This part holds the bearings on which a robot's whole column turns. Heights are from the floor of its seat in the base plate, a recess 100 mm across and 2 mm deep with four M6 clearance holes on an 88 mm circle.

Two 40 x 68 x 15 mm ball bearings sit at 36 to 51 mm and 75 to 90 mm, with a loose spacer between their outer rings. A cap, 88 mm across with a 62 mm hole, closes the top with four M4 screws on a 78 mm circle. The hollow spindle ends 25 mm up. Its locknut, 58 mm across, lies at 27 to 36 mm and is tightened from below with a socket before the unit is bolted down. A cable bundle must enter from one side and go up the spindle.

Worst load: 59 N m of tilt, which is 1.5 kN on each bearing. 150 a year.

Tilt goes through both bearings, so their seats must share one axis. I turn the housing from 6061-T6 tube and cut both seats as a single 68 mm bore, from 36 mm up to the top at 90 mm, in one chucking.

Below the bore a lip of 62 mm, 6 mm high, carries the lower outer ring and clears the locknut by 2 mm all round. Under it the bore opens to 76 mm to admit the socket; the lowest 3 mm of the nut stand free there.

The foot is 99.9 mm across, to centre in the recess, and leaves a 12 mm wall for four M6 threads 15 mm deep. Above 36 mm the outside drops to 88 mm, the cap's size, with a 10 mm wall for the M4 threads.

A window 26 mm wide and 24 mm high in the foot lets the cables in just under the spindle's end.

CAD program (FreeCAD, mm):

```python
"""Bearing housing."""

import math
import FreeCAD as App
import Part
from FreeCAD import Vector

UP = Vector(0, 0, 1)
DOWN = Vector(0, 0, -1)
PITCH = {1.6: 0.35, 2: 0.4, 2.5: 0.45, 3: 0.5, 4: 0.7, 5: 0.8, 6: 1, 8: 1.25}
LEAD_IN = 0.4


def polar(r, angle, z=0):
    return Vector(r * math.cos(math.radians(angle)), r * math.sin(math.radians(angle)), z)


def circle_of(count, r, z=0, first=0):
    return [polar(r, first + 360 * k / count, z) for k in range(count)]


def at_height(points, z):
    return [Vector(p.x, p.y, z) for p in points]


B6008 = (40, 68, 15)
HOUSING_L = 90
HOUSING_D = 100
HOUSING_WINDOW = (26, 24)
HOUSING_OUTSIDE = [(HOUSING_D - 0.08, 0, 36), (88, 36, HOUSING_L)]  # diameter, from, to
HOUSING_INSIDE = [(76, 0, 30), (62, 30, 36), (B6008[1], 36, HOUSING_L)]
HOUSING_SCREWS, CAP_SCREWS = circle_of(4, 44, first=45), circle_of(4, 39, first=45)


def drill(shape, points, way, d, depth):
    return shape.cut([Part.makeCylinder(d / 2, depth, p, way) for p in points])


def tap(shape, points, way, thread, depth):
    """A blind tapped hole; its core runs on under the tap."""
    shape = drill(shape, points, way, thread, depth)
    return drill(shape, points, way, thread - PITCH[thread], depth + 2 * PITCH[thread])


def contour(steps, side=1, edge=LEAD_IN):
    """(radius, z) along turned steps, with their sharp edges chamfered; side is -1 for a bore."""
    points = []
    for k, (d, z0, z1) in enumerate(steps):
        r, c = d / 2, min(edge, (z1 - z0) / 4)
        before, after = (not 0 <= n < len(steps) or side * (d - steps[n][0]) > 0 for n in (k - 1, k + 1))
        points += [(r - side * c, z0), (r, z0 + c)] if before else [(r, z0)]
        points += [(r, z1 - c), (r - side * c, z1)] if after else [(r, z1)]
    return points


def half_section(outside, inside, edge=LEAD_IN):
    outline = contour(outside, 1, edge) + contour(inside, -1, edge)[::-1]
    points = [Vector(r, 0, z) for r, z in outline]
    return Part.Face(Part.makePolygon(points + points[:1]))


housing = half_section(HOUSING_OUTSIDE, HOUSING_INSIDE).revolve(Vector(0, 0, 0), UP, 360)
housing = housing.cut(
    Part.makeBox(HOUSING_WINDOW[0], HOUSING_D, HOUSING_WINDOW[1], Vector(-HOUSING_WINDOW[0] / 2, -HOUSING_D, 0))
)
housing = tap(housing, HOUSING_SCREWS, UP, 6, 15)
housing = tap(housing, at_height(CAP_SCREWS, HOUSING_L), DOWN, 4, 11)

result = housing
Part.show(result)
```
